Inner half of a toy cat's right lower leg, fore and hind alike: 200,000 a year. Datum: knee axis at the joint with the outer half; X forward, Y up, Z outward, so you lie mostly below Z 0.

- Knee: 3 mm pin in a knee block, whose lower end is round, radius 9.4; your lug fits its slot, 9 mm wide at the pin, floor at Z −5.2. The slot's ends stop your lug: in the standing leg the front one runs down and 27.5° forward, and from there the paw folds back 45°. A spring needs the room outward of Z −2.4. A push on the ankle puts 190 N on your lug.
- Outer half: bosses, 5.4 across, for tapping screws 2.6 x 8, at (15.3, −18) and (−10.5, −29), ending at Z 2.
- Axle: 2 mm, at (8.5, −45.5), ending at Z −12; wheel radius 12. Its gear, 14.6 across, spans Z −4.8 to −1.8.
- Gear pins: 1.5 x 14, at (1.1, −40.3) and (6.3, −33), from Z −14.
- Motor: 15.5 x 12, at (4.7, −24.1), face at Z −7, turned 10°.
- Gear plate: rests at Z −1.5 on (−8.5, −38) and (18.6, −32.4).
- Toes' peg: 3 mm, Y −47.

Dry floors.

I let this half carry the whole drive, so gears, motor and axle are laid in from one side and the outer half then closes over them. It is ABS with 1.6 mm walls, moulded along Z. Motor cradle, pin bosses and axle bearing all come from the same side of the tool, which keeps the gear centres true.

The lug is 2.6 mm thick and continues as a sleeve round the pin, about 7 mm long in all. Even on the lug alone, 190 N is some 24 MPa, and two braces lead it into the side wall.

The sole lies at Y −53, only 7.5 mm below the axle, while the gear needs 7.3 mm. So a blister bulges locally to Y −54.4, which still leaves about 3 mm to the floor. Behind the wheel the sole rises 18°, so the heel clears the floor until the leg tilts some 25° from plumb, paw forward; beyond that the heel lands before the wheel. The two screws go in from this side, in wells, where the leg's outer face won't show them. In hind legs the gear seats stay empty, which saves a second tool.

CAD program (build123d, mm):

```python
"""Right inner shank. It is drawn as the left one, with X to the rear, and mirrored in the last line, which turns X forward."""

import math
from bisect import bisect
from functools import cache
from itertools import accumulate
from build123d import *

DRAFT, BOSS_DRAFT = 1, 0.7  # degrees
THIN = 1.6  # legs and small housings
CLEAR_D = 2.8
BOSS_D = 5.4
WELL_D = 5.6
RUN = 0.12  # play of a gear or an axle in its bore
LEAD_IN = 0.3  # chamfer of seats and bores
SOCKET = 1  # a boss enters its well by this much
FORE, HIND = 30.5, 27.5  # axis to knee
POSE = {FORE: (-13, 5), HIND: (16, -27)}  # thigh angle, and the shank's angle to the thigh
BLOCK_R = 9.7
KNEE_FOLD = 45
KNEE_PIN = (3, 20)
LUG_W = 9
LUG_T = 2.6
LUG_DEEP = {1: 7.5, -1: 5}
LUG_HUB_R = 2.9
LUG_FLARE = 6.4
SLEEVE_SPLIT = 2
KNEE_ROOM = 6.9
KNEE_NOTCH = 17
LEAD_GRIP = (1.9, 0.8)
SOLE = -53
SHANK_FULL = 2.15
SHANK = [(-55, -31, 6, 15), (-50, -31, 11.5, 17), (-45, -30, 15, 17.8), (-34, -28.3, 18.5, 17.8), (-22, -25, 19, 16.4), (-11, -19.5, 16, 13.6), (2, -11, 11, 10)]  # Y, front, back, half width
HEEL_X, HEEL_RISE = 0, 18  # the sole rises behind the wheel
SHANK_LIP, SHANK_HEEL = (-30, 7), (28, -14)  # the top edge, each side of the knee's socket
SHANK_SCREWS = [(-15.3, -18), (10.5, -29)]
SHANK_JOINT = 2
PLATE_POSTS = [(8.5, -38), (-18.6, -32.4)]
TOE_PEG = (-47, 3, -27.5)  # Y, diameter, inner end
AXLE_AT = (-8.5, -45.5)
WHEEL_Z = 1.4
WHEEL_W = 7
GUARD_R = 12.6
BLISTER_R = 7.65
PAW_M = 0.5
PAW_TEETH = (8, 28)
PAW_LINE = (35, 125, 80)
PAW_PIN = (1.5, 14)
AXLE = (2, 24)
PAW_GEAR_Z = (-8.6, -11)
AXLE_GEAR_Z = (-4.8, -1.8)
PLATE_T = 1.5
PAW_MOTOR = (15.5, 12, 18.6, 1.5, 4.6)
PAW_MOTOR_Z = -7


def toward(length, angle, start=(0, 0)):
    return start[0] + length * math.cos(math.radians(angle)), start[1] + length * math.sin(math.radians(angle))


def tan(angle):
    return math.tan(math.radians(angle))


PAW_AXES = list(accumulate(PAW_LINE, lambda at, angle: toward(PAW_M * sum(PAW_TEETH) / 2, angle, at), initial=AXLE_AT))
LUG_ANGLE = -KNEE_FOLD / 2 - POSE[FORE][1]


def peg(at, tip, root, r, draft=DRAFT):
    """A round boss or core pin along Z: radius r at its tip, wider toward its root."""
    plane, long = Plane((*at[:2], tip), z_dir=(0, 0, root - tip)), abs(root - tip)
    return Solid.make_cone(r, r + long * tan(draft), long, plane) if draft else Solid.make_cylinder(r, long, plane)


def pin(at, z0, z1, d):
    return peg(at, z0, z1, d / 2, 0)


def bore(at, mouth, end, d, through=False):
    """A seat for a pin, with a lead-in at its mouth, and at its end too if it goes through."""
    long, r = abs(end - mouth), d / 2
    far = [(r, long - LEAD_IN), (r + LEAD_IN, long), (r + LEAD_IN, long + 0.1), (0, long + 0.1)] if through else [(r, long), (0, long)]
    return Plane((*at[:2], mouth), z_dir=(0, 0, end - mouth)) * turned((0, -0.1), (r + LEAD_IN, -0.1), (r + LEAD_IN, 0), (r, LEAD_IN), *far)


def turned(*profile):
    """A solid of revolution about Z, from its (r, z) corners."""
    return Solid.revolve(Face(Wire.make_polygon([(r, 0, z) for r, z in profile])), 360, Axis.Z)


def block(x0, x1, y0, y1, z0, z1):
    return Solid.make_box(abs(x1 - x0), abs(y1 - y0), abs(z1 - z0), Plane((min(x0, x1), min(y0, y1), min(z0, z1))))


def outline(corners, grow=0, z=0):
    """A closed line drawn anticlockwise round circles (x, y, r); a negative r is a hollow corner."""
    corners, lines = [(Vector(x, y, z), r + grow) for x, y, r in corners], []
    for (a, ra), (b, rb) in zip(corners, corners[1:] + corners[:1]):
        way = math.atan2((b - a).Y, (b - a).X) - math.acos((ra - rb) / (b - a).length)
        out = Vector(math.cos(way), math.sin(way))
        lines.append((a + out * ra, b + out * rb))
    edges = []
    for (p, q), (r, _) in zip(lines, lines[1:] + lines[:1]):
        edges += [Edge.make_line(p, q), Edge.make_tangent_arc(q, (q - p).normalized(), r)]
    return Wire(edges)


def pad(corners, tip, root, grow=0, draft=DRAFT):
    """A drafted prism along Z: the outline at its tip, wider toward its root."""
    if not draft:
        return Solid.extrude(Face(outline(corners, grow, tip)), (0, 0, root - tip))
    return Solid.make_loft([outline(corners, grow, tip), outline(corners, grow + abs(root - tip) * tan(draft), root)], True)


def oblong(x0, x1, y0, y1, r=1):
    return [(x0 + r, y0 + r, r), (x1 - r, y0 + r, r), (x1 - r, y1 - r, r), (x0 + r, y1 - r, r)]


def centred(width, length, r=1, at=(0, 0)):
    return oblong(at[0] - width / 2, at[0] + width / 2, at[1] - length / 2, at[1] + length / 2, r)


def frustum(x0, x1, y0, y1, side, draft=DRAFT, high=80):
    """A box that has these sides at Z = 0 and narrows toward that side of it; it trims drafted flats on a shell."""
    rims = [(z * side, z * tan(draft)) for z in (-20, high)]
    return Solid.make_loft([Wire.make_polygon([(x0 + d, y0 + d, z), (x1 - d, y0 + d, z), (x1 - d, y1 - d, z), (x0 + d, y1 - d, z)]) for z, d in rims], True)


def well(at, face, way, grow=0):
    """The hole that takes a screw's head from outside, down to a floor over the joint face."""
    return peg(at, face + way * (THIN - grow), face + way * 70, WELL_D / 2 + grow, BOSS_DRAFT)


def well_wall(at, face, way, root=None):
    return peg(at, face - way * SOCKET, face + way * 70 if root is None else root, WELL_D / 2 + 1.3, BOSS_DRAFT)


def well_holes(at, face, way):
    """Well, screw hole, and the socket that centres the other shell's boss."""
    return [well(at, face, way), pin(at, face - way, face + way * 3, CLEAR_D), peg(at, face, face - way * 2, BOSS_D / 2 + 0.15, 5)]


def boss(at, face, way, d=BOSS_D):
    return peg(at, face, face + way * 60, d / 2, BOSS_DRAFT)


def arch(half, high, full, count=12):
    """Evenly spaced points over half a superellipse, leaning in by the draft, and the tangents at its feet."""
    lean, turns = tan(1.5 * DRAFT) * abs(high), [k * math.pi / 300 for k in range(301)]
    rise = [abs(math.sin(t)) ** (2 / full) if 0 < k < 300 else 0 for k, t in enumerate(turns)]
    fine = [Vector((half - lean * r) * math.copysign(abs(math.cos(t)) ** (2 / full), math.cos(t)), high * r) for t, r in zip(turns, rise)]
    run = [0, *accumulate((b - a).length for a, b in zip(fine, fine[1:]))]
    spots = [(bisect(run, s := run[-1] * k / count) - 1, s) for k in range(1, count)]
    points = [fine[0], *(fine[i] + (fine[i + 1] - fine[i]) * ((s - run[i]) / (run[i + 1] - run[i])) for i, s in spots), fine[-1]]
    return points, [Vector(-lean, way * high).normalized() * (run[-1] / count) for way in (1, -1)]


def section(foot, across, half, high, full):
    """A closed arch that stands on the point foot, spans the direction across and rises along Z."""
    points, ways = arch(half, high, full)
    turn = lambda p: Vector(across) * p.X + Vector(0, 0, p.Y)
    points = [Vector(foot) + turn(p) for p in points]
    return Wire([Edge.make_spline(points, [turn(w) for w in ways], parameters=list(range(len(points))), scale=False), Edge.make_line(points[-1], points[0])])


def even(rows, count):
    """Rows at even steps, on curves that pass through the given ones and never overshoot them."""
    steps = [math.hypot(b[0] - a[0], max(abs(v - u) for u, v in zip(a[1:], b[1:]))) for a, b in zip(rows, rows[1:])]
    rates = [[(v - u) / h for u, v in zip(a, b)] for a, b, h in zip(rows, rows[1:], steps)]
    slopes = [rates[0], *([2 * p * q / (p + q) if p * q > 0 else 0 for p, q in zip(a, b)] for a, b in zip(rates, rates[1:])), rates[-1]]
    out = []
    for i in range(count):
        s, k = i * sum(steps) / (count - 1), 0
        while k < len(steps) - 1 and s > steps[k]:
            s, k = s - steps[k], k + 1
        t, h = s / steps[k], steps[k]
        out.append([(1 + 2 * t) * (1 - t) ** 2 * a + t * (1 - t) ** 2 * h * p + t * t * (3 - 2 * t) * b + t * t * (t - 1) * h * q
                    for a, b, p, q in zip(rows[k], rows[k + 1], slopes[k], slopes[k + 1])])
    return out


def lofted(*runs):
    """One solid through runs of arches that stand on one plane; two runs that share an arch meet in a crease."""
    walls = [max(Solid.make_loft(run, len(run) == 2).faces(), key=lambda face: face.bounding_box().size.Z * (face.geom_type != GeomType.PLANE)) for run in runs]
    ends = [runs[0][0], runs[-1][-1]]
    level = lambda edges: [edge for edge in edges if abs(edge.position_at(0.5).Z - edge.position_at(0).Z) < 1e-4]
    foot = Wire.combine(level(edge for shape in walls + ends for edge in shape.edges()), 1e-4)[0]
    return Solid(Shell([*walls, *map(Face, ends), Face(foot)])).fix()


def one(shape):
    """The one solid that a boolean leaves."""
    return max(shape.solids(), key=lambda s: s.volume)


@cache
def shank_loft(side, wall=0):
    rows = even([(y, front + wall * 1.05, back - wall * 1.05, half - wall * 1.05) for y, front, back, half in SHANK], 11)
    foot = -side * max(wall, 0) / 2
    return lofted([section(((front + back) / 2, y, foot), (1, 0, 0), (back - front) / 2, side * half - foot, SHANK_FULL) for y, front, back, half in rows])


@cache
def shank_skin(side, wall=0):
    """The outer (1) or inner (-1) half of the left shank, from the sole to the socket under the knee."""
    socket = BLOCK_R + 0.4
    top = [(*SHANK_LIP, 1), (*toward(socket + 2.6, -138), -2.5), (0, 0, socket), (*toward(socket + 2.6, -58), -2.5), (*SHANK_HEEL, 1), (0, 40, 1)]
    sole = frustum(-60, 60, SOLE + wall, 20, side) & Pos(HEEL_X, SOLE) * Rot(0, 0, HEEL_RISE) * frustum(-60, 60, wall, 90, side)
    return one((shank_loft(side, wall) & sole).cut(pad(top, -side * 3, side * 25, wall)))


def lug_end(reach, angle):
    """A circle in the flared lug, whose front edge is parallel to angle."""
    return *toward(reach, angle + LUG_FLARE), LUG_W / 2 + reach * math.sin(math.radians(LUG_FLARE))


def motor_can(size, z0, z1, play=0):
    return one(pin((0, 0), z0, z1, size[0] + 2 * play) & block(-20, 20, -size[1] / 2 - play, size[1] / 2 + play, z0, z1))


PAW_MOTOR_AT = Pos(*PAW_AXES[3]) * Rot(0, 0, PAW_LINE[2] - 90)


def shank_notches(side):
    """Openings at the parting: the toes' peg, and the wheel's well and the lead's notch (1) or the room for the axle gear (-1)."""
    toes = Pos(0, TOE_PEG[0], 0) * Rot(0, -90, 0) * pin((0, 0), 25, 35, TOE_PEG[1] + 0.1)
    if side < 0:
        return [toes, peg(AXLE_AT, AXLE_GEAR_Z[0] - 0.5, 1, BLISTER_R)]
    lead = Rot(0, 0, LUG_ANGLE + KNEE_NOTCH) * pad(centred(LEAD_GRIP[0], 4.6, 0.4, (0, -BLOCK_R - 1)), LEAD_GRIP[1], -1)
    return [toes, peg(AXLE_AT, WHEEL_Z + WHEEL_W + 0.6, -1, GUARD_R), lead]


def lug_line(reach=BLOCK_R - 0.7):
    return [(0, 0, LUG_W / 2), lug_end(reach, LUG_ANGLE - 90)]


def knee_pocket(side, grow=0):
    """The room between the two lugs; it leaves a wall along each edge of them."""
    floor = side * (LUG_DEEP[side] - LUG_T + grow)
    room = peg((0, 0), floor, -side, BLOCK_R - 0.1 + grow) & pad(lug_line(), floor, -side, grow - THIN - 0.1)
    return one(peg((0, 0), floor, -side, KNEE_ROOM + grow).fuse(room))


def knee_neck(side):
    """The channel that one half of the shank sends up into the knee block; its floor is that half's lug."""
    neck = pad(lug_line(), 0, side * LUG_DEEP[side], -0.02, -BOSS_DRAFT)
    return one(neck.cut(knee_pocket(side)))


def knee_sleeve(side):
    return peg((0, 0), SLEEVE_SPLIT + side * 0.05, side * (LUG_DEEP[side] - 1), LUG_HUB_R - 0.1, BOSS_DRAFT)


def knee_bore(side):
    return peg((0, 0), side * (LUG_DEEP[side] + 0.1), SLEEVE_SPLIT - side, KNEE_PIN[0] / 2 + 0.05, BOSS_DRAFT)


def knee_braces(side):
    """They lead a lug's load into the side wall."""
    return [Rot(0, 0, LUG_ANGLE) * pad(centred(1.3, 6.4, 0.4, (x, -BLOCK_R - 3.6)), 2.6 if side > 0 else -0.5, side * 25, 0, BOSS_DRAFT) for x in (1 - LUG_W / 2, LUG_W / 2 + 0.6)]


def inner_shank():
    ribs = [*(centred(4, 4.4, 0.6, (side * (PAW_MOTOR[0] / 2 - 0.7), 0)) for side in (-1, 1)), centred(9, 2.6, 0.6, (0, PAW_MOTOR[1] / 2 + 0.1))]  # cradle of the motor
    cradles = [PAW_MOTOR_AT * pad(rib, PAW_MOTOR_Z + 3, -25) for rib in ribs]
    inside = [*(well_wall(at, SHANK_JOINT, -1) for at in SHANK_SCREWS), *(boss(at, -PLATE_T, -1, 3) for at in PLATE_POSTS), *cradles, *knee_braces(-1),
              boss(AXLE_AT, PAW_GEAR_Z[0] - 0.4, -1, 4.4), *(boss(at, z - 0.15, -1, 3.1) for at, z in zip(PAW_AXES[1:], PAW_GEAR_Z))]
    with BuildPart() as shell:
        add(shank_skin(-1))
        add([knee_neck(-1), knee_sleeve(-1), peg(AXLE_AT, AXLE_GEAR_Z[0] - 0.5 - 1.3, 0, BLISTER_R + 1.2)])  # the last is a blister in the sole, over the axle gear
        add(shank_skin(-1, THIN).cut(*inside), mode=Mode.SUBTRACT)
        add([well_wall(at, SHANK_JOINT, -1, -2) for at in SHANK_SCREWS])
        add([bore((0, 0), -LUG_DEEP[-1], 0.5 - LUG_DEEP[-1], KNEE_PIN[0] + 0.14), knee_bore(-1), *(hole for at in SHANK_SCREWS for hole in well_holes(at, SHANK_JOINT, -1))], mode=Mode.SUBTRACT)
        add(bore(AXLE_AT, PAW_GEAR_Z[0] - 0.4, -AXLE[1] / 2 - 0.2, AXLE[0] + RUN), mode=Mode.SUBTRACT)
        add([bore(at, z - 0.15, -PAW_PIN[1], PAW_PIN[0] - 0.02) for at, z in zip(PAW_AXES[1:], PAW_GEAR_Z)], mode=Mode.SUBTRACT)
        add([PAW_MOTOR_AT * motor_can(PAW_MOTOR, PAW_MOTOR_Z, 0, 0.05), *shank_notches(-1)], mode=Mode.SUBTRACT)
    return shell.part


piece = inner_shank()

result = piece.mirror(Plane.YZ)
```
